A paddy robot needs 500 open boxes a year to keep 3 kg of battery and electronics dry to IP67, with muddy water 40 mm up the walls. From the middle of the underside, frame plates stand at y ±221, with windows 42 mm high about z 66, at x −41 to 41 and ±54 to ±102, and rails at x ±223; 7 mm pins with O-rings carry the box from the plates at x ±113 and ±197, z 40 and 75, and from the rails at y 0 and ±140, z 58 and 75. Inside, each upright pair of pins is pressed into a nut bar 10 mm square, which stands 3.5 mm in from the wall's outside. Gearheads 60 mm square enter at y+, x ±155, z 72, each within a foam wall gasket squeezed from 3 mm to 2 between wall and plate; five fittings of 6 to 12 mm enter near the middle of y−, z 56 and 77, and a 19 mm switch at x−, y −182, z 67; six tray screws stand at (±161, −195), (±161, 10) and (±103, 195), z 16, and a lid sealing at z 117 has 24 M3 screws, 76 mm apart, at x ±222 and, into the plates, at y ±230.5.

The box has 28 sealed pin holes, two motor windows and six bosses. Moulding makes them all in one shot and leaves no seam to seal, so I choose injection moulding in glass-filled polypropylene, which stands water and stays stiff.

The upper walls are upright outside, so that they lie parallel to the frame, and have their draft inside: 2 mm thick at the top, about 3 mm at the floor. Slides on four sides form the ports. Each pin passes a round boss with a 9.4 mm seat for its O-ring. The bosses stop 0.5 mm short of the frame, so the pins carry the box and the plastic isn't clamped.

A lip of 462 x 479 mm reaches out past the walls. It puts all the lid's screws outside the dry space. Along the sides, bosses under the lip take threaded inserts. Ribs 1 mm thick at the top, and thicker toward the floor for draft, stiffen the walls, and two on the floor support the tray. Eight more at y+, 1.2 mm thick at the top, back the wall against the nut bars. Without draft over their 85 mm these would drag on the core, so their flanks and faces have 0.25°, which makes them 1.9 mm thick at the foot and leaves their tops 0.4 mm off the bars. If the foam pushes the wall in that far, it is still squeezed by 0.6 mm of its 3 and presses with about 28 kPa, against 10 kPa under IP67's 1 m of water.

CAD program (build123d, mm):

```python
"""Tub. Its underside lies on z = 0; the heights among the constants are the robot's, 103 more."""

import math
from build123d import *

SCREW_X, SCREW_Z = 155, 45
BELT_CENTRES = 130
MOTOR_Z = SCREW_Z + BELT_CENTRES
CLINCH_SHANK = 0.9
FOAM_GAP = 2
DRAFT = 0.6
TUB_W, TUB_L, TUB_CORNER, TUB_FLOOR_W, TUB_FLOOR_L, TUB_EDGE = 430, 438, 12, 390, 430, 6
TUB_Z, TUB_KNEE, TUB_TOP = 103, 133, 220
TUB_WALL, TUB_FLOOR, LIP_CORNER, LIP_TAPER = 2, 2.2, 20, 0.3
RIB_T, RIB_DEPTH, RIB_TOP = 1, 10, 215
SIDE_RIBS_Y, END_RIB_X, FLOOR_RIB_X = (50, 78, 104, 160), 64, 22
BAR_W = 10
BAR_INSET = 3.5
BAR_RIB, BAR_RIB_DRAFT = 1.2, 0.25  # thickness at the top; more draft would leave the tops too far off the nut bars
BAR_HOLES_Z = (143, 161, 178)
BAR_OFFSET, SIDE_BARS_Y = 42, (-140, 0, 140)
END_BARS_X = [side * SCREW_X + way * BAR_OFFSET for side in (-1, 1) for way in (-1, 1)]
SPACER_PORT = 7.3
GLAND_D = 9.4
GLAND_L = 2
GLAND_BOSS_D = 13
GLAND_PLAY = 0.5
MOTOR_WINDOW = 61
PORT_X, ANTENNA_Z, LAMP_Z = 24, 180, 159  # two rows of fittings
SMA_HOLE, VENT_HOLE, LAMP_HOLE, SOCKET_HOLE = 6.5, 12.2, 10.2, 10.2
SWITCH_HOLE = 19.2
SWITCH_Y = -182
SWITCH_Z = 170
PLATE_H = 88
PLATE_T = 2
PLATE_Z = 174
PLATE_Y, PLATE_TOP = TUB_L / 2 + FOAM_GAP, PLATE_Z + PLATE_H / 2
WINDOW_Z = 169
WINDOW_H = 42
RAIL_GAP = 8
EAR_OUT = 9.5
LID_X, LID_Y, LID_PITCH, LID_SCREWS_A_SIDE, LID_SEAL_W = 222, PLATE_Y + EAR_OUT, 76, 6, 18
LID_HOLE = 5.2
LID_INSERT_D = 4
LID_BOSS = (9, 8)
LIP = (2 * LID_X + LID_SEAL_W, 2 * LID_Y + LID_SEAL_W)
LID_SEAT_Z = PLATE_TOP - PLATE_T + CLINCH_SHANK  # the shoulders bear on the nuts and inserts, and leave 1.9 of the foam's 3
TRAY_T = 1.2
TRAY_TOP = 120
TRAY_Z = TRAY_TOP - TRAY_T
TRAY_SCREWS = [(side * x, y) for side in (-1, 1) for x, y in ((161, -195), (161, 10), (103, 195))]
BOSS_D, BOSS_PILOT = 7, 2.7
UP = (Align.CENTER, Align.CENTER, Align.MIN)
DOWN = (Align.CENTER, Align.CENTER, Align.MAX)
SIDES = (-1, 1)


def tan(degrees):
    return math.tan(math.radians(degrees))


def turned(profile):
    """A body of revolution about z from its (radius, z) corners."""
    with BuildPart() as body:
        with BuildSketch(Plane.XZ):
            Polygon(*profile, align=None)
        revolve(axis=Axis.Z)
    return body.part


def facing(at, z, x=None):
    """A place at a point, with its z axis along z."""
    return Plane(at, x_dir=x or ((0, 1, 0) if z[0] else (1, 0, 0)), z_dir=z).location


def upright(x, y, z, end):
    """A place on the body's end (-1 for A, 1 for B): its z points outward, its y up."""
    return facing((x, end * y, z), (0, end, 0), (-end, 0, 0))


def wall_at(z):
    """The tub's wall is upright outside and has its draft inside."""
    return TUB_WALL + (TUB_TOP - z) * tan(DRAFT)


def tub_section(z, inset, width=TUB_W, length=TUB_L):
    with BuildSketch(Plane.XY.offset(z - TUB_Z)) as section:
        RectangleRounded(width - 2 * inset, length - 2 * inset, TUB_CORNER - inset)
    return section.sketch


def tub_body(share):
    """The tub's outside (share 0), its room (1), or what lies between them."""
    floor = TUB_Z + share * TUB_FLOOR
    with BuildPart() as body:
        loft([tub_section(floor, share * wall_at(floor), TUB_FLOOR_W + share * TUB_FLOOR, TUB_FLOOR_L), *[tub_section(z, share * wall_at(z)) for z in (TUB_KNEE + share, TUB_TOP)]], ruled=True)
        fillet(body.edges().group_by(Axis.Z)[0], TUB_EDGE - share * TUB_FLOOR)
    return body.part


def rib(length, top, thickness=RIB_T, draft=DRAFT):
    """An upright rib along x from the level of the tub's underside up to top, with draft."""
    with BuildPart() as blade:
        with BuildSketch(Plane.XY.offset(top - TUB_Z)):
            Rectangle(length, thickness)
        extrude(amount=TUB_Z - top, taper=-draft)
    return blade.part


END_SCREWS = [(x, z) for x in END_BARS_X for z in BAR_HOLES_Z[::2]]
SIDE_SCREWS = [(y, z) for y in SIDE_BARS_Y for z in BAR_HOLES_Z[1:]]
FITTINGS = {  # in the wall of end A: x, z, hole
    "lte": (-PORT_X, ANTENNA_Z, SMA_HOLE), "gnss": (PORT_X, ANTENNA_Z, SMA_HOLE),
    "vent": (0, ANTENNA_Z, VENT_HOLE), "lamp": (0, LAMP_Z, LAMP_HOLE), "panel": (PORT_X, LAMP_Z, SOCKET_HOLE)}
END_PORTS = [upright(x, TUB_L / 2, z, end) for end in SIDES for x, z in END_SCREWS]
SIDE_PORTS = [facing((side * TUB_W / 2, y, z), (side, 0, 0)) for side in SIDES for y, z in SIDE_SCREWS]
SPACER_PORTS = [(place, FOAM_GAP) for place in END_PORTS] + [(place, RAIL_GAP) for place in SIDE_PORTS]


def gland(gap):
    """The hole for a spacer and the seat of its O-ring, from the wall's outside."""
    r, seat, face = SPACER_PORT / 2, GLAND_D / 2, gap - GLAND_PLAY
    return turned([(0, -BAR_INSET), (r, -BAR_INSET), (r, face - GLAND_L), (seat, face - GLAND_L), (seat, face - 0.3), (seat + 0.3, face), (0, face)])


def tub_gussets():
    """The end ribs run on below the plates."""
    with BuildPart() as gussets:
        with BuildSketch(Plane.XY.offset(TUB_KNEE - TUB_Z)):
            with Locations(*[(side * END_RIB_X, 0) for side in SIDES]):
                Rectangle(2, TUB_L)
        extrude(amount=TUB_Z + TUB_EDGE - TUB_KNEE, taper=DRAFT)
    return gussets.part


LID_ROW = [(k - (LID_SCREWS_A_SIDE - 1) / 2) * LID_PITCH for k in range(LID_SCREWS_A_SIDE)]
LID_NUTS = [(x, end * LID_Y) for end in SIDES for x in LID_ROW]
LID_INSERTS = [(side * LID_X, y) for side in SIDES for y in LID_ROW]
LID_SCREWS = LID_NUTS + LID_INSERTS


def lip_section(z):
    with BuildSketch(Plane.XY.offset(z - TUB_Z)) as section:
        RectangleRounded(*LIP, LIP_CORNER)
    return section.sketch


def lid_boss():
    """Under the lip, about an insert; it runs back along -x into the wall, and has its draft that way."""
    (width, height), reach = LID_BOSS, LID_X - TUB_W / 2 + 1
    with BuildPart() as boss:
        with BuildSketch(Plane.YZ.offset(-reach)):
            with Locations((0, 1)):
                Rectangle(width, height + 1, align=(Align.CENTER, Align.MAX))
        extrude(amount=reach + LID_INSERT_D, taper=DRAFT)
        fillet(boss.edges().group_by(Axis.X)[-1].filter_by(Axis.Z), LID_INSERT_D)
    return boss.part


def lid_holes():
    """Through the lip for the screws' shoulders, and on through each boss for its insert, so that no water stands in them."""
    with BuildPart() as holes:
        with Locations(*[(x, y, LID_SEAT_Z - TUB_Z) for x, y in LID_SCREWS]):
            Cylinder(LID_HOLE / 2, TUB_TOP - LID_SEAT_Z, align=UP)
        with Locations(*[(x, y, LID_SEAT_Z - TUB_Z) for x, y in LID_INSERTS]):
            Cylinder(LID_INSERT_D / 2, LID_BOSS[1], align=DOWN)
    return holes.part


with BuildPart() as ribs:
    with Locations(*[(side * (TUB_W / 2 - RIB_DEPTH / 2), end * y, 0) for side in SIDES for end in SIDES for y in SIDE_RIBS_Y]):
        add(rib(RIB_DEPTH + TUB_WALL, RIB_TOP))
    with Locations(*[(side * END_RIB_X, end * (TUB_L / 2 - RIB_DEPTH / 2), 0) for side in SIDES for end in SIDES]):
        add(rib(RIB_DEPTH + TUB_WALL, RIB_TOP), rotation=(0, 0, 90))
    with Locations(*[(side * FLOOR_RIB_X, 0, 0) for side in SIDES]):  # these carry the tray
        add(rib(TUB_L, TRAY_Z), rotation=(0, 0, 90))
    bar_rib_depth = BAR_INSET - (RIB_TOP - TUB_KNEE) * tan(BAR_RIB_DRAFT)  # at the top; at the knee the ribs reach the bars' faces
    with Locations(*[(x + side * (BAR_W - BAR_RIB / 2) / 2, TUB_L / 2, 0) for x in END_BARS_X for side in SIDES]):  # these back the wall against the nut bars of end B; they stand 0.3 past the bars' edges, so that their feet clear the pins' holes
        add(rib(2 * bar_rib_depth, RIB_TOP, BAR_RIB, BAR_RIB_DRAFT), rotation=(0, 0, 90))
    add(tub_body(0.5), mode=Mode.INTERSECT)
with BuildPart() as tub:
    add([tub_body(0), tub_gussets()])
    for gap in (FOAM_GAP, RAIL_GAP):
        with Locations(*[Pos(0, 0, -TUB_Z) * place * Pos(0, 0, -1) for place, to in SPACER_PORTS if to == gap]):
            Cone(GLAND_BOSS_D / 2, GLAND_BOSS_D / 2 - gap * tan(2 * DRAFT), 1 + gap - GLAND_PLAY, align=UP)
    loft([tub_section(PLATE_TOP, 1), lip_section(PLATE_TOP + LIP_TAPER), lip_section(TUB_TOP)], ruled=True)  # at the ends the lip lies on the plates' rims
    with Locations(*[Location((x, y, PLATE_TOP - TUB_Z), (0, 0, 180 * (x < 0))) for x, y in LID_INSERTS]):
        add(lid_boss())
    add(lid_holes(), mode=Mode.SUBTRACT)
    add(tub_body(1), mode=Mode.SUBTRACT)
    add(ribs.part)
    boss = TRAY_Z - TUB_Z - TUB_FLOOR
    with Locations(*[(x, y, TUB_FLOOR) for x, y in TRAY_SCREWS]):
        Cone(BOSS_D / 2 + boss * tan(DRAFT), BOSS_D / 2, boss, align=UP)
        Cone(BOSS_PILOT / 2 - boss * tan(DRAFT), BOSS_PILOT / 2, boss, align=UP, mode=Mode.SUBTRACT)
    with Locations(*[upright(side * END_RIB_X, TUB_L / 2, WINDOW_Z - TUB_Z, end) for side in SIDES for end in SIDES]):
        Box(2, WINDOW_H - 4, FOAM_GAP + 1, align=UP)  # ribs in the end plates' windows
    add([Pos(0, 0, -TUB_Z) * place * gland(gap) for place, gap in SPACER_PORTS], mode=Mode.SUBTRACT)
    ports = [(upright(x, TUB_L / 2, z - TUB_Z, -1), d) for x, z, d in FITTINGS.values()]
    ports += [(facing((-TUB_W / 2, SWITCH_Y, SWITCH_Z - TUB_Z), (-1, 0, 0)), SWITCH_HOLE)]
    for size in sorted({d for _, d in ports}):
        with Locations(*[place for place, d in ports if d == size]):
            Cylinder(size / 2, 8, mode=Mode.SUBTRACT)
    with BuildSketch(*[Plane(upright(side * SCREW_X, TUB_L / 2, MOTOR_Z - TUB_Z, 1)) for side in SIDES]):  # the gearheads reach the end plate through these
        RectangleRounded(MOTOR_WINDOW, MOTOR_WINDOW, 4)
    extrude(amount=4, both=True, mode=Mode.SUBTRACT)

result = tub.part
```
